Service staff must see at a glance which screw frees a battery pack, so a coloured piece is to surround its head on the dark deck. The screw has a 4 mm shank and a head 5.6 mm across and 1.9 mm high, whose underside stops 1 mm above the deck; the deck offers a round seat of 8.8 mm with a 4.6 mm hole. In a shock the head pushes down on this piece with 35 N. It must be V-0, and 20,000 are needed a year.

A small cup in blue PC-ABS V0 marks the screw and fills the gap under its head. A two-plate mould makes it, with the core forming the cup.

The floor is 1 mm thick, as the head's height asks, with a 4.6 mm hole that matches the deck's. The head bears on a ring between 4.6 and 5.6 mm, about 8 mm², so 35 N gives 4.4 MPa.

The cup is 5.8 mm inside, 0.1 mm clear of the head all round, and 8.6 mm outside, within the seat. At 2.3 mm high it leaves the head 0.6 mm proud. The upper outer edge is rounded at 0.7 mm. The screw keeps the piece in place.

The model, in FreeCAD:

```python
"""Collar."""

import FreeCAD as App
import Part
from FreeCAD import Vector

COLLAR_D = 8.6
COLLAR_H = 2.3
COLLAR_FLOOR = 1
HEAD_D = 5.6
CLEAR_D = 4.6

collar = Part.makeCylinder(COLLAR_D / 2, COLLAR_H)
top = max(collar.Faces, key=lambda f: f.CenterOfMass.z)
collar = collar.makeFillet(0.7, top.Edges)

clearance = Part.makeCylinder(CLEAR_D / 2, COLLAR_H)
head = Part.makeCylinder(
    (HEAD_D + 0.2) / 2, COLLAR_H - COLLAR_FLOOR, Vector(0, 0, COLLAR_FLOOR)
)
collar = collar.cut(clearance).cut(head)

result = collar
Part.show(result)
```
